- Lines a lifting hole in the iron housing of a 3,000 kg robot, so that the shackle doesn't wear the casting.
- The hole: 48 mm across in a wall 27 mm thick, with a flat seat 62 mm across on the outside.
- Shackle pins of up to 32 mm go through it.
- Two holes share the weight, so each sees about 15 kN across the pin.
- It is used when the robot is moved, and stays in the hole for good, outdoors at times.
- Nothing may stand out inside the wall.
- 400 a year.

A plain collared bush does this. The 33 mm bore leaves 1 mm of play on the largest pin. The shank is 48.08 mm across, so it presses into the hole with 0.08 mm of interference and needs no screw.

The shank is 26 mm long and ends 1 mm short of the wall's inner face. Outside, a collar 60 mm across and 4 mm thick stops it on the flat seat and keeps the shackle off the iron. Over the whole 30 mm, 15 kN press the bore with 15 MPa; under the shank the casting sees 12.

C45 is strong enough for that and cheap as bar. The bush is turned, blackened and oiled. The black layer holds off rust only while it is oiled, so the bush is oiled again whenever the robot goes outdoors. Chamfers of 1 mm lead it into the hole and spare the pin a sharp edge.

CAD program (build123d, mm):

```python
"""Sling bush."""

import math
from collections import namedtuple
from types import SimpleNamespace as Sizes
from build123d import *

LEAD = 1
TIGHT = 0.04
BOWL_WALL = 28
Z = Vector(0, 0, 1)
CUT = Mode.SUBTRACT
Boss = namedtuple("Boss", "name planes d depth around")
Flat = namedtuple("Flat", "name planes length width depth core", defaults=(0,))
Holes = namedtuple("Holes", "name planes d depth tap thread pitch reamed", defaults=(0, 0, 0, False))
FLAT_CORNER, DRILL_POINT = 10, math.tan(math.radians(31))


def oblong(u0, u1, v0, v1, radius=0):
    return [(u0, v0, radius), (u1, v0, radius), (u1, v1, radius), (u0, v1, radius)]


def centred(length, width, radius=0):
    return oblong(-length / 2, length / 2, -width / 2, width / 2, radius)


def outline(points, plane=Plane.XY):
    """A sketch through corners (u, v) or (u, v, radius); a negative radius is a chamfer with legs of that length."""
    spots_, bends = [Vector(*p[:2]) for p in points], []
    for k, (here, point) in enumerate(zip(spots_, points)):
        back, ahead = (spots_[k - 1] - here).normalized(), (spots_[(k + 1) % len(points)] - here).normalized()
        radius, half = point[2] if len(point) > 2 else 0, math.radians(back.get_angle(ahead)) / 2
        leg = radius / math.tan(half) if radius > 0 else -radius
        crown = [here + (back + ahead).normalized() * (radius / math.sin(half) - radius)] if radius > 0 else []
        bends.append((here + back * leg, *crown, here + ahead * leg) if radius else (here,))
    edges = []
    for bend, following in zip(bends, bends[1:] + bends[:1]):
        edges += [(Edge.make_three_point_arc if len(bend) == 3 else Edge.make_line)(*bend)] if len(bend) > 1 else []
        edges += [Edge.make_line(bend[-1], following[0])] if (bend[-1] - following[0]).length > 1e-6 else []
    return Face(Wire(edges)).moved(plane.location)


def spun(profile, plane=Plane.XY, mode=Mode.ADD):
    """Revolves corners (radius, height) about a plane's normal."""
    add(revolve(outline(profile, Plane.XZ), Axis.Z, mode=Mode.PRIVATE).moved(plane.location), mode=mode)


def steps(outer, inner=(), edge=0.5, fits=None):
    """The half section of a turned piece from rows (diameter, from, to), with every free edge chamfered, or only those of the diameters that fit."""
    points = [p for d, a, b in outer for p in ((d / 2, a), (d / 2, b))]
    points += [p for d, a, b in (inner or [(0, outer[0][1], outer[-1][2])])[::-1] for p in ((d / 2, b), (d / 2, a))]
    profile = []
    for before, here, after in zip(points[-1:] + points, points, points[1:] + points[:1]):
        into, out = Vector(*here) - Vector(*before), Vector(*after) - Vector(*here)
        if here[0] and (fits is None or 2 * here[0] in fits) and into.cross(out).Z > 0 and min(into.length, out.length) > 2 * edge:
            profile += [tuple(Vector(*here) + way.normalized() * edge)[:2] for way in (-into, out)]
        else:
            profile.append(here)
    return profile


def machine(features):
    """Cuts seats, flats and holes."""
    tools = []
    for f in features:
        if isinstance(f, Flat):
            tool = Solid.extrude(outline(centred(f.length, f.width, FLAT_CORNER)), Z * f.depth)
        else:
            r = f.d / 2
            if isinstance(f, Holes):
                wall = [(f.tap / 2, 0), (f.tap / 2, -f.thread), (r, -f.thread)] if f.tap else [(r, 0)]
                profile = [(0, 0), *wall, (r, -f.depth), (0, -f.depth - r * DRILL_POINT)]
            elif isinstance(f, Boss):
                profile = [(r, 0), (f.around / 2, 0), (f.around / 2, f.depth), (r - LEAD, f.depth), (r, f.depth - LEAD)]
            elif f.mouth:
                profile = [(0, 0), (r, 0), (r, f.mouth - LEAD), (r + LEAD, f.mouth), (0, f.mouth)]
            else:
                profile = [(0, 0), (r, 0), (r, f.depth), (0, f.depth)]
            tool = Solid.revolve(outline(profile, Plane.XZ), 360, Axis.Z)
        tools += [tool.moved(plane.location) for plane in f.planes]
    if tools:
        add(tools, mode=CUT, clean=False)


SLING_BUSH = Sizes(d=48, head=60, bore=33, collar=4)


def sling_bush_profile():
    return steps([(SLING_BUSH.d + 2 * TIGHT, 2 - BOWL_WALL, 0), (SLING_BUSH.head, 0, SLING_BUSH.collar)], [(SLING_BUSH.bore, 2 - BOWL_WALL, SLING_BUSH.collar)], LEAD)


profile = sling_bush_profile()
cuts = ()

with BuildPart() as part:
    spun(profile)
    machine(cuts)

result = part.part
```
